Root link of a prosthetic finger, used in sweat; 300 a year. Datum: knuckle axis, +y to the fingertip, +x palm, z from mid-width. Millimetres.

The socket bracket takes a foot ending at y −18.5: flange x −8.5 to 5.7, 11 wide, 2.6 thick; neck 9.2 wide, 2.2 long; corner radii 4.3 palm, 1.5 back.

The next link turns on a fixed 3.97 × 13.6 pin under 7.1 × 0.8 caps, from 14° to 104° palmward. Its hub has radius 5.4 and width 7.2; its tongue is 5.7 wide, its rear hood 10.

A 1.1 cord makes an S round 4.76 × 4.76 rollers at (−6.6, −10.6) and (2.4, −8.5), on 3.25 × 12.2 sleeves with 2-56 screws, and leaves at the back. A 3.5 spring hooks on a 0-80 screw at (−5.9, −4.4).

Worst loads: 2.6 N m on the open stop, 272 N on a roller.

Slots, pockets and a crossing cord passage meet inside this link, so I sinter it in PA12, which needs no supports there.

The pin and two caps add up to 15.2 mm; 0.1 mm of room at each end makes the link 15.4 wide. The fork slot is 6.2 and the hub's recess 7.7, which leaves 0.5 of side play on faces that run as sintered. A 10.6 mm rebate takes the hood, and its end wall is the open stop.

Reaming gives the fits: 3.9 for the pin, 0.07 tight, and 3.2 for the sleeves, 0.05 tight. The sleeve seats enter from the far side and stop at a shoulder 4.8 mm above mid-width, so the screws clamp only nylon beyond it. Roller pockets are 5.1 wide. A 5 mm boss buries both ends of the back roller's screw.

The slot's floor is rounded at 2.8 mm into the cheeks, to lead their pull into the neck. The neck's own corner stays sharp and is the place to test.

The part in CadQuery (millimetres):

```python
"""Base."""

import math
import cadquery as cq

WIDTH = 15.4
MIDDLE_ANGLE = 14  # from the base's centre line, finger open
KNUCKLE_RANGE = 90
SIDE = WIDTH / 2
SLOT_W = 6.2
SIDE_PLAY = 0.5  # of tongue and hub in their fork, both sides together; these faces run as sintered
RIM_GAP = 0.3  # round a hub and beside a hood
HUB_R, HUB_W = 5.4, 7.2  # wider than its tongue, for a long bore; it slides into a recess in each cheek
HOOD_W, HOOD_TAPER, REBATE_RUN_OUT = 10, 30, 4.5
LEAD_IN = 0.3
CHEEK_BORE = 3.9
CAP_D, CAP_T = 7.1, 0.8
CAP_GAP = 0.1  # the hairline ring
TOP_LAYER = 0.15  # each flat side stands out of the rounding as a fine step
SHOULDER_Y = -13.7
BASE_ROWS = [
    (-1.0, -26.0, -2.0, -23.0, 4),  # cut off at the shoulder
    (5.0, -23.0, 1.3, -21.0, 5.5),
    (6.7, -18.0, 2.4, -17.6, 5.5),
    (6.9, SHOULDER_Y, 2.6, -13.5, 5.5),  # palm side
    (7.3, -9.0, 2.9, -8.6, 5.5),
    (8.0, -4.5, 3.6, -3.8, 5.5),
    (8.4, 0.0, 4.2, -0.2, 5.5),  # cheek
    (7.3, 4.2, 3.6, 2.1, 5),
    (4.3, 7.5, 2.1, 3.6, 4),
    (0.0, 8.8, 0.0, 4.2, 4),
    (-4.4, 7.6, -2.1, 3.6, 4),
    (-7.6, 4.4, -3.8, 2.1, 4),
    (-9.0, 0.0, -5.1, -0.6, 4.5),  # back
    (-9.6, -4.5, -5.7, -4.7, 4.5),
    (-9.7, -9.0, -6.0, -9.0, 4),
    (-9.1, SHOULDER_Y, -5.8, -13.5, 4),
    (-8.3, -18.0, -5.2, -17.6, 4),
    (-6.6, -23.0, -4.4, -21.0, 4),
]
SHOULDER_EDGE_R = 0.4
BOSS_D = 5  # buries both ends of the back roller's screw in the rounding
FOOT_Y = -18.5
FOOT_BACK, FOOT_PALM = -8.5, 5.7
FLANGE_W, FLANGE_T = 11, 2.6
NECK_W = 9.2
FOOT_BACK_R, FOOT_PALM_R, FOOT_EDGE_R = 1.5, 4.3, 0.5
SLOT_FLOOR_Y, SLOT_FLOOR_R = -12.3, 2.8
BASE_SLOT = [(0, 0), (-1.4, -5), (-1.4, -8.5), (2.4, SLOT_FLOOR_Y), (12, SLOT_FLOOR_Y)]
FOOT_SLOT = [(-12, -19), (-0.3, -19), (-3, -15.5), (-3, -11), (-6, -7.9), (-12, -7.9)]  # takes the back roller
ANCHOR_SCREW = dict(d=1.52, pitch=0.318, pilot=1.2, core=1.3, clear=1.8, head=2.9, length=12.7)  # 0-80 UNF x 1/2
ROLLER_SCREW = dict(d=2.18, pitch=0.454, pilot=1.75, core=1.85, clear=2.2, seat=2.35, head=4.1, length=14.3)  # 2-56 UNC x 9/16, threaded to the head
HEAD_ROOM = 0.5
HEAD_ANGLE = 82
BASE_ANCHOR = cq.Vector(-5.9, -4.4, SIDE - 0.5)  # the middle of each screw's top face, in its segment
BACK_ROLLER = cq.Vector(-6.6, -10.6, SIDE - 0.8)
PALM_ROLLER = cq.Vector(2.4, -8.5, SIDE - 0.5)
SPRING_OD = 3.5
CHANNEL_PLAY, CHANNEL_RUN_OUT = 0.2, 4
CHANNEL_W = SPRING_OD + 2 * CHANNEL_PLAY
FORK_CHANNELS, FORK_CHANNEL_ANGLE = (4.6, 5.3), 35  # in a fork the spring swings between two radii about the pin
SLIT_H = 1.5  # holds a loop flat under its screw
RAMP = (0.7, 1.5)  # from the screw to the two ends of the ramp that leads the loop into the slit
CORD_D = 1.1
ROLLER_D = 4.76
ROLLER_POCKET_R, ROLLER_POCKET_W = 3.8, 5.1
SLEEVE_SEAT_D, SLEEVE_SHOULDER_Z = 3.2, 4.8  # reamed: 0.05 tight in both cheeks
TUNNEL_W = 2.4


def polar(radius, angle):
    return cq.Vector(radius * math.cos(math.radians(angle)), radius * math.sin(math.radians(angle)), 0)


def plan(point):
    return cq.Vector(point.x, point.y, 0)


def heading(way):
    return math.degrees(math.atan2(way.y, way.x))


def tangent(anchor, centre, radius, hand):
    """Where a line from the anchor touches a circle: hand 1 on its way anticlockwise round it, -1 clockwise."""
    reach = plan(anchor - centre)
    return centre + polar(radius, heading(reach) + hand * math.degrees(math.acos(radius / reach.Length)))


def cushion(rows, width):
    """A smooth body with two flat sides, lofted from side to side through its outline."""
    steps = [math.dist(a[:2], b[:2]) for a, b in zip(rows, rows[1:] + rows[:1])]
    parameters = [sum(steps[:i]) for i in range(len(steps) + 1)]
    levels = [math.sin(math.radians(angle)) for angle in range(-84, 85, 7)]  # closer together toward the sides
    sections = []
    for level in levels:
        points = []
        for x, y, side_x, side_y, depth in rows:
            here, last = (math.sqrt(1 - abs(at) ** (width / depth)) for at in (level, levels[-1]))
            swell = (here - last) / (1 - last)
            points.append(cq.Vector(side_x + (x - side_x) * swell, side_y + (y - side_y) * swell, level / levels[-1] * width / 2))
        sections.append(cq.Wire.assembleEdges([cq.Edge.makeSpline(points, periodic=True, parameters=parameters)]))
    return cq.Workplane(obj=cq.Solid.makeLoft(sections))


def stepped(skin):
    """The skin with its fine step round each flat side."""
    body = skin.intersect(cq.Workplane().box(5 * WIDTH, 5 * WIDTH, 2 * (SIDE - TOP_LAYER)))
    for face in body.faces("|Z").vals():
        layer = cq.Solid.extrudeLinear(face, face.normalAt() * TOP_LAYER)
        body = body.union(cq.Workplane(obj=layer))
    return body


def cone_depth(large, small):
    return (large - small) / 2 / math.tan(math.radians(HEAD_ANGLE / 2))


def screw_hole(screw, at):
    """Countersunk and clear on the near side, a pilot on the far side."""
    mouth, pilot, clear = screw["head"] + HEAD_ROOM, screw["pilot"] / 2, screw["clear"] / 2
    seat = at.z - cone_depth(screw["head"], screw["clear"])
    return (
        cq.Workplane("XZ", origin=(at.x, at.y, 0))
        .polyline([(0, -WIDTH), (pilot, -WIDTH), (pilot, 0), (clear, 0), (clear, seat),
                   (mouth / 2, seat + cone_depth(mouth, screw["clear"])), (mouth / 2, WIDTH), (0, WIDTH)])
        .close()
        .revolve(360, (0, 0), (0, 1))
    )


def strip(start, end, width):
    """A round-ended channel between two points of the plan."""
    middle = plan(start + end) * 0.5
    return cq.Workplane(origin=middle.toTuple()).slot2D(plan(end - start).Length + width, width, heading(end - start))


def fork_room(outline, stop, swing):
    """All that is taken out of a fork for its joint. The hood lies at the angle stop when the joint is open, and turns from there by swing."""
    closed, hand, rebate = stop + swing, math.copysign(1, swing), HOOD_W / 2 + RIM_GAP
    heel, edge_angle = polar(HUB_R, closed), closed + hand * (90 - HOOD_TAPER)
    edge = polar(WIDTH, edge_angle)

    # Rebates for the hood, which run out on a slope
    room = (
        cq.Workplane()
        .polyline([(0, 0), polar(WIDTH, stop), polar(WIDTH, closed), heel + edge, heel])
        .close()
        .extrude(rebate, both=True)
    )
    slope = (
        cq.Workplane(cq.Plane(heel, polar(1, edge_angle + hand * 90), edge))
        .polyline([(0, rebate), (0, -rebate), (REBATE_RUN_OUT, -SLOT_W / 2), (REBATE_RUN_OUT, SLOT_W / 2)])
        .close()
        .extrude(WIDTH)
    )
    room = room.union(slope).cut(cq.Workplane().cylinder(WIDTH, HUB_R))

    # Slot for the tongue, and the recesses along which its hub slides in
    room = (
        room
        .union(cq.Workplane().polyline([*outline, polar(WIDTH, stop)]).close().extrude(SLOT_W / 2, both=True))
        .union(cq.Workplane().circle(HUB_R + RIM_GAP).extrude(SLOT_W / 2, both=True))
        .union(
            strip(cq.Vector(0, 0, 0), polar(WIDTH, stop + hand * 90), 2 * (HUB_R + RIM_GAP))
            .extrude((HUB_W + SIDE_PLAY) / 2, both=True)
        )
    )

    # The pin's bore and the seats of its caps
    bore, seat, floor = CHEEK_BORE / 2, CAP_D / 2 + CAP_GAP, SIDE - CAP_T
    pin = (
        cq.Workplane("XZ")
        .polyline([(0, 0), (bore, 0), (bore, floor - LEAD_IN), (bore + LEAD_IN, floor), (seat, floor), (seat, WIDTH), (0, WIDTH)])
        .close()
        .revolve(360, (0, 0), (0, 1))
        .mirror("XY", union=True)
    )
    return room.union(pin)


def spring_channel(anchor, centre, radius, angle):
    """From an anchor screw and on round a centre: a slit for the loop, a ramp that turns it flat and stops the coil, then room for the coil."""
    hand = math.copysign(1, angle)
    way, (near, far) = tangent(anchor, centre, radius, hand) - plan(anchor), RAMP
    pivot = cq.Vector(way.Length, hand * radius, 0)
    path = (
        cq.Workplane()
        .moveTo(0, 0)
        .lineTo(way.Length, 0)
        .threePointArc(pivot + polar(radius, angle / 2 - hand * 90), pivot + polar(radius, angle - hand * 90))
        .polarLine(CHANNEL_RUN_OUT, angle)
    )
    section = cq.Sketch().rect(CHANNEL_W, CHANNEL_W).vertices().fillet(SPRING_OD / 2).reset()
    ramp = (
        cq.Workplane("XZ")
        .polyline([(0, SLIT_H / 2), (near, SLIT_H / 2), (far, CHANNEL_W / 2), (0, CHANNEL_W)])
        .close()
        .extrude(SPRING_OD, both=True)
        .mirror("XY", union=True)
    )
    return (
        cq.Workplane("YZ")
        .placeSketch(section)
        .sweep(path)
        .cut(ramp)
        .union(cq.Workplane().cylinder(SLIT_H, CHANNEL_W / 2))
        .rotate((0, 0, 0), (0, 0, 1), heading(way))
        .translate(plan(anchor))
    )


def foot_section(width):
    return (
        cq.Sketch()
        .push([((FOOT_BACK + FOOT_PALM) / 2, 0)])
        .rect(FOOT_PALM - FOOT_BACK, width)
        .reset()
        .vertices(">X")
        .fillet(FOOT_PALM_R)
        .reset()
        .vertices("<X")
        .fillet(FOOT_BACK_R)
        .reset()
    )


CORD_R = (ROLLER_D + CORD_D) / 2
ROLLER_LINE = plan(PALM_ROLLER - BACK_ROLLER)
CROSSING = heading(ROLLER_LINE) + math.degrees(math.acos(2 * CORD_R / ROLLER_LINE.Length))

skin = (
    cushion(BASE_ROWS, WIDTH)
    .cut(cq.Workplane("XZ", origin=(0, SHOULDER_Y, 0)).rect(5 * WIDTH, 5 * WIDTH).extrude(2 * WIDTH))
    .faces("<Y")
    .edges()
    .fillet(SHOULDER_EDGE_R)
)
base = stepped(skin).union(
    cq.Workplane(origin=(BACK_ROLLER.x, BACK_ROLLER.y, -SIDE)).circle(BOSS_D / 2).extrude(BACK_ROLLER.z + SIDE)
)

# Neck and flange, which slide into the maker's bracket
neck = (
    cq.Workplane("XZ", origin=(0, SHOULDER_Y, 0))
    .placeSketch(foot_section(NECK_W))
    .extrude(SHOULDER_Y - FOOT_Y - FLANGE_T)
)
flange = cq.Workplane("XZ", origin=(0, FOOT_Y, 0)).placeSketch(foot_section(FLANGE_W)).extrude(-FLANGE_T)
base = base.union(neck).union(flange).faces("<Y").edges().fillet(FOOT_EDGE_R)

# Fork up to the tongue's stop
room = fork_room([*BASE_SLOT, (WIDTH, WIDTH), (-WIDTH, WIDTH)], 180 - MIDDLE_ANGLE, -KNUCKLE_RANGE)

# A bevelled boss on each cheek leads the palm roller in, and keeps the cord from slipping off it
rise = (SLOT_W - ROLLER_POCKET_W) / 2
boss = cq.Solid.makeCone(
    (ROLLER_D - rise) / 2, (ROLLER_D + rise) / 2, rise, cq.Vector(PALM_ROLLER.x, PALM_ROLLER.y, ROLLER_POCKET_W / 2)
)
room = room.cut(cq.Workplane(obj=boss)).cut(cq.Workplane(obj=boss.mirror("XY")))

# Roller pockets, the cord's crossing and its way out
room = (
    room
    .union(cq.Workplane().polyline(FOOT_SLOT).close().extrude(ROLLER_POCKET_W / 2, both=True))
    .union(
        cq.Workplane()
        .pushPoints([plan(BACK_ROLLER), plan(PALM_ROLLER)])
        .circle(ROLLER_POCKET_R)
        .extrude(ROLLER_POCKET_W / 2, both=True)
    )
    .union(
        strip(BACK_ROLLER + polar(CORD_R, CROSSING), PALM_ROLLER - polar(CORD_R, CROSSING), TUNNEL_W)
        .extrude(ROLLER_POCKET_W / 2, both=True)
    )
)

# The slot's floor is rounded into the cheeks, and leads their pull into the neck
rounded_slot = (
    cq.Workplane("YZ")
    .center(SLOT_FLOOR_Y + WIDTH / 2, 0)
    .rect(WIDTH, SLOT_W)
    .extrude(WIDTH)
    .edges("|X")
    .fillet(SLOT_FLOOR_R)
)
slot_floor = (
    cq.Workplane("YZ")
    .center(SLOT_FLOOR_Y, 0)
    .rect(2 * SLOT_FLOOR_R, WIDTH)
    .extrude(WIDTH)
    .cut(rounded_slot)
)
base = base.cut(room.cut(slot_floor))

# Spring channel. Its slit runs on into the foot's slot, from where a hook draws the loop under its screw
for radius in FORK_CHANNELS:
    base = base.cut(spring_channel(BASE_ANCHOR, cq.Vector(0, 0, 0), radius, -FORK_CHANNEL_ANGLE))
base = base.cut(strip(BASE_ANCHOR, BACK_ROLLER, CHANNEL_W).extrude(SLIT_H / 2, both=True))

base = base.cut(screw_hole(ANCHOR_SCREW, BASE_ANCHOR))
for roller in (BACK_ROLLER, PALM_ROLLER):
    base = base.cut(screw_hole(ROLLER_SCREW, roller))

    # The sleeve's seat, entered from the far side
    sleeve_r = SLEEVE_SEAT_D / 2
    base = base.cut(
        cq.Workplane("XZ", origin=(roller.x, roller.y, 0))
        .polyline([(0, -SIDE), (sleeve_r + LEAD_IN, -SIDE), (sleeve_r, -SIDE + LEAD_IN),
                   (sleeve_r, SLEEVE_SHOULDER_Z), (0, SLEEVE_SHOULDER_Z)])
        .close()
        .revolve(360, (0, 0), (0, 1))
    )

result = base
```
